Design the piece that carries a paper cup at the end of a kiosk's robot arm. It has no drive: the cup drops in from above, hangs by its rim, and is set down on a floor where the piece lowers and withdraws.

The cup is 85 mm across the rim, 79 just under it, 66 at the foot and 50 high. Filled, it weighs 0.3 kg.

Measure from the wrist axis. The cup's centre lies at 210 mm. The arm offers a level edge 8 mm wide that ends at 144, with M3 threads at 118 and 134. A sensor hangs underneath at 158, with two M3 threads 18 mm apart across the arm. The loaded cup passes through an opening 152 mm wide.

It meets food splashes and daily wiping. We make 300 a year.

The cup's taper does the gripping. An 81 mm bore clears the 79 mm neck by 2 mm and stops the 85 mm rim. The mouth is 76 mm wide, so the neck cannot slide out in transit. Lower down the body is narrower than the mouth, and the fork withdraws once it has dropped.

A flat plate is enough. I laser-cut it from 4 mm aluminium 6061-T6 and coat it white. The cup's 2.9 N acts 76 mm beyond the outer arm screw, which makes 0.22 N m and only about 3 MPa in the plate there.

The ring round the cup is 7 mm wide, so the fork is 95 mm across and passes the opening easily. From the ring it tapers to a 12 mm wide root, which saves weight. All four M3 holes are countersunk, so no head stands up to catch a cup or hold dirt. The tips are rounded to 1.5 mm.

CAD program (build123d, mm):

```python
"""Fork."""

import math
from build123d import *

HAND_L = 210
FORK_SCREW_XS = (118, 134)
FORK_BORE, FORK_RIM, FORK_MOUTH, FORK_ROOT, FORK_T = 81, 7, 76, 104, 4
CUP_SENSOR_X, SENSOR_SCREWS = 158, 18
LOW = (Align.CENTER, Align.CENTER, Align.MIN)
SIDES = (-1, 1)


def level(z):
    return Plane.XY.offset(z)


def bosses(plane, points, d, height, mode=Mode.ADD):
    """Feature: round bosses that rise from plane."""
    with Locations(plane), Locations(*points):
        Cylinder(d / 2, height, align=LOW, mode=mode)


def holes(plane, points, d, depth):
    """Feature: holes that sink into plane."""
    bosses(plane.offset(-depth), points, d, depth, Mode.SUBTRACT)


def countersink(screw):
    """Across the mouth, for an ISO 10642 head."""
    return 2.24 * screw + 0.1


def sunk(plane, points, d, head, depth):
    """Feature: holes with a 90 degree countersink."""
    holes(plane, points, d, depth)
    with Locations(plane), Locations(*points):
        Cone(d / 2, head / 2, (head - d) / 2, align=(Align.CENTER, Align.CENTER, Align.MAX), mode=Mode.SUBTRACT)


def countersunk(plane, points, screw, depth):
    """Feature: clearance holes countersunk for ISO 10642 heads."""
    sunk(plane, points, {3: 3.4, 4: 4.5}[screw], countersink(screw), depth)


r = FORK_BORE / 2 + FORK_RIM
lean = math.asin((r - 6) / (HAND_L - FORK_ROOT - 6))
with BuildPart() as fork:
    with BuildSketch() as outline:
        with Locations((HAND_L, 0)):
            Circle(r)
        with Locations((FORK_ROOT + 6, 0)):
            Circle(6)
        flank = [(x - k * math.sin(lean), k * math.cos(lean)) for x, k in ((FORK_ROOT + 6, 6), (HAND_L, r))]
        Polygon(*[(x, -y) for x, y in flank], *flank[::-1], align=None)
        with Locations((HAND_L, 0)):
            Circle(FORK_BORE / 2, mode=Mode.SUBTRACT)
            Rectangle(FORK_BORE, FORK_MOUTH, align=(Align.MIN, Align.CENTER), mode=Mode.SUBTRACT)
        fillet(outline.vertices().group_by(Axis.X)[-1], 1.5)
    extrude(amount=FORK_T)
    countersunk(level(FORK_T), [(x, 0) for x in FORK_SCREW_XS], 3, FORK_T)
    countersunk(level(FORK_T), [(CUP_SENSOR_X, s * SENSOR_SCREWS / 2) for s in SIDES], 3, FORK_T)

result = fork.part
```
